Design the tube in which a hydraulic valve's spool slides, 5,000 a year. Depths are below the manifold face. It seals in cavity bores of 15.87 mm (at 43.1) and 17.47 mm (at 24.1) with 1.78 mm O-rings between 0.85 mm backup rings. Supply at 350 bar enters between them, and tank lies above. The 8.99 mm spool has a 10.4 mm flange that rests at 11. Its four 3 mm holes per row then sit at 32 and 23.2. As it rises, supply must go from 2 mm open to shut after 2 mm, and tank must open after 2.3 mm. A pilot seat screws in from above by M12 × 0.75 down to 5.5. Its flange bears on the tube's end, 2.15 above the face, and a 1.5 mm O-ring on a 10 mm root lies just under the flange. The housing's bore is 16.2 mm from 10.2 upward, and widens below that to 17.6 mm at 11.4. The tube must float 0.3 mm sideways, pass drain oil, and push up with 8.4 kN.

A spool with microns of play needs a hard, true bore, so this is 16MnCr5, turned, case hardened and honed to 9.000 to 9.004 mm. The seat's thread stays soft.

Two ring galleries, 11.6 mm across and 4.4 mm wide, feed oil all round the spool so that pressure cannot push it sideways. Their edges do the timing. The supply gallery ends 31.5 mm deep, 2 mm above the bottom of the spool's lower holes. The tank gallery starts at 19.4 mm, 2.3 mm above the top of the upper ones. Two opposite 4 mm holes serve each gallery.

The lands are 0.06 mm under their bores. The seal grooves leave 1.4 mm of radial room, a squeeze of a fifth, and are 4 mm wide for the ring and both backups.

The 15.6 mm tail leaves 0.3 mm all round in the housing. Its end face keeps 45 mm² after the O-ring's lead-in, so 8.4 kN adds about 190 MPa to the stress of tightening. Two notches let drain oil past the 17 mm collar.

CAD program (FreeCAD, mm):

```python
"""Sleeve. z = 0 is its nose, 47 mm below the manifold face, and z runs up: depth = 47 - z."""

import FreeCAD as App
import Part
from FreeCAD import Vector
from math import cos, radians, sin

EDGE = 0.2
SEAM_W = 0.4
NOSE_BORE, LAND_BORE, LAND_PLAY = 15.87, 17.47, 0.06
INSERTED = 47
SEAT_THREAD, SEAT_PITCH = 12, 0.75
OUTER_GLAND = 1.4
GLAND_W = 2.2
LEAD_IN, LEAD_IN_L = 1, 0.8  # on the diameter, and along: a seal bore starts wider than its ring
FLOAT = 0.15  # end play: pressure lifts sleeve and pilot seat this far off the housing's ledge
LEDGE = 2
SEAT_Z = LEDGE + FLOAT
SLEEVE_L = INSERTED + SEAT_Z
BORE, NOSE_CHAMFER = 9, 0.6
NOSE_D, NOSE_L = NOSE_BORE - LAND_PLAY, 7.8
WAIST_D, STEP_D, STEP_Z = 15.4, 16, 15.9
LAND_D, LAND_START, LAND_END = LAND_BORE - LAND_PLAY, 19.2, 26.5
NECK_D, NECK_START = 15.8, 27.8
COLLAR_D, COLLAR_Z, COLLAR_T, COLLAR_FILLET = 17, 33.1, 0.9, 0.4
NOTCH_R, NOTCH_W, NOTCH_ARC = 10.6, 6, 25  # drain notches
NOSE_SEAL_Z, LAND_SEAL_Z, SEAL_GROOVE_W = 3.9, 22.9, 4
SPOOL_LEDGE, SEAT_THREAD_END, SEAT_SEAL_BORE = 36, 39, 12.4
TAIL_D, TAIL_ROOT = 15.6, 15  # the tail takes no case, but is quenched with the rest
SUPPLY_Z, TANK_Z, GALLERY_D, GALLERY_W = 13.3, 29.8, 11.6, 4.4  # galleries spread the oil all round the spool
PORT_D, PORTS, PORT_FIRST = 4, 2, 40  # cross holes, evenly spaced round each gallery
SLEEVE_FRONT = [(NOSE_D - NOSE_CHAMFER, 0), (NOSE_D, NOSE_CHAMFER), (NOSE_D, NOSE_L), (WAIST_D, NOSE_L + SEAM_W),
                (WAIST_D, STEP_Z - EDGE), (STEP_D, STEP_Z), (STEP_D, LAND_START - NOSE_CHAMFER), (LAND_D, LAND_START),
                (LAND_D, LAND_END), (NECK_D, NECK_START), (NECK_D, COLLAR_Z), (COLLAR_D, COLLAR_Z)]
SLEEVE_REAR = [(COLLAR_D, COLLAR_Z + COLLAR_T), (TAIL_ROOT, COLLAR_Z + COLLAR_T), (TAIL_ROOT, SPOOL_LEDGE - 0.5), (TAIL_D, SPOOL_LEDGE + 0.5),
               (TAIL_D, SLEEVE_L - EDGE / 2), (TAIL_D - EDGE, SLEEVE_L)]
SLEEVE_MOUTH = [(BORE + 2 * NOSE_CHAMFER, 0), (BORE, NOSE_CHAMFER)]
SLEEVE_BORE = [(BORE, SPOOL_LEDGE - 0.3), (BORE + 0.6, SPOOL_LEDGE), (SEAT_THREAD - SEAT_PITCH, SPOOL_LEDGE),
               (SEAT_THREAD - SEAT_PITCH, SEAT_THREAD_END), (SEAT_THREAD, SEAT_THREAD_END),
               (SEAT_THREAD, SLEEVE_L - GLAND_W - EDGE), (SEAT_SEAL_BORE, SLEEVE_L - GLAND_W),
               (SEAT_SEAL_BORE, SLEEVE_L - LEAD_IN_L), (SEAT_SEAL_BORE + LEAD_IN, SLEEVE_L)]
SEAL_GROOVES = [(bore - 2 * OUTER_GLAND, bore - LAND_PLAY, z - SEAL_GROOVE_W / 2, SEAL_GROOVE_W)
                for bore, z in ((NOSE_BORE, NOSE_SEAL_Z), (LAND_BORE, LAND_SEAL_Z))]
NOSE_SEAM = (WAIST_D - 2 * EDGE, NOSE_D, NOSE_L, SEAM_W)
GALLERIES = [(GALLERY_D, BORE, z - GALLERY_W / 2, GALLERY_W) for z in (SUPPLY_Z, TANK_Z)]


def outline(corners):
    points = [Vector(d / 2, 0, z) for d, z in corners]
    return Part.Face(Part.makePolygon(points + points[:1]))


def groove(root, rim, z, width):
    return outline([(rim, z), (root, z), (root, z + width), (rim, z + width)])


def radial(angle):
    """A direction that looks outward from the axis."""
    return Vector(cos(radians(angle)), sin(radians(angle)), 0)


def notch(middle):
    start, end = middle - NOTCH_ARC / 2, middle + NOTCH_ARC / 2
    inner, outer = NOTCH_R - NOTCH_W / 2, NOTCH_R + NOTCH_W / 2
    start_cap = radial(start) * NOTCH_R + radial(start - 90) * (NOTCH_W / 2)
    end_cap = radial(end) * NOTCH_R + radial(end + 90) * (NOTCH_W / 2)
    arcs = [Part.Arc(radial(start) * outer, radial(middle) * outer, radial(end) * outer),
            Part.Arc(radial(end) * outer, end_cap, radial(end) * inner),
            Part.Arc(radial(end) * inner, radial(middle) * inner, radial(start) * inner),
            Part.Arc(radial(start) * inner, start_cap, radial(start) * outer)]
    face = Part.Face(Part.Wire([arc.toShape() for arc in arcs]))
    face.translate(Vector(0, 0, COLLAR_Z - COLLAR_FILLET))
    return face.extrude(Vector(0, 0, COLLAR_T + COLLAR_FILLET))


section = outline(SLEEVE_FRONT + SLEEVE_REAR + (SLEEVE_MOUTH + SLEEVE_BORE)[::-1])
for sizes in [*SEAL_GROOVES, NOSE_SEAM, *GALLERIES]:
    section = section.cut(groove(*sizes))
sleeve = section.Faces[0].revolve(Vector(0, 0, 0), Vector(0, 0, 1), 360)

collar_root = [e for e in sleeve.Edges
               if isinstance(e.Curve, Part.Circle)
               and abs(e.Curve.Radius - NECK_D / 2) < 1e-4
               and abs(e.Curve.Center.z - COLLAR_Z) < 1e-4]
sleeve = sleeve.makeFillet(COLLAR_FILLET, collar_root)

sleeve = sleeve.cut([notch(middle) for middle in (90, 270)]).removeSplitter()

ports = [Part.makeCylinder(PORT_D / 2, LAND_D, Vector(0, 0, z), radial(PORT_FIRST + k * 360 / PORTS))
         for z in (SUPPLY_Z, TANK_Z) for k in range(PORTS)]
sleeve = sleeve.cut(ports).removeSplitter()

result = sleeve
Part.show(result)
```
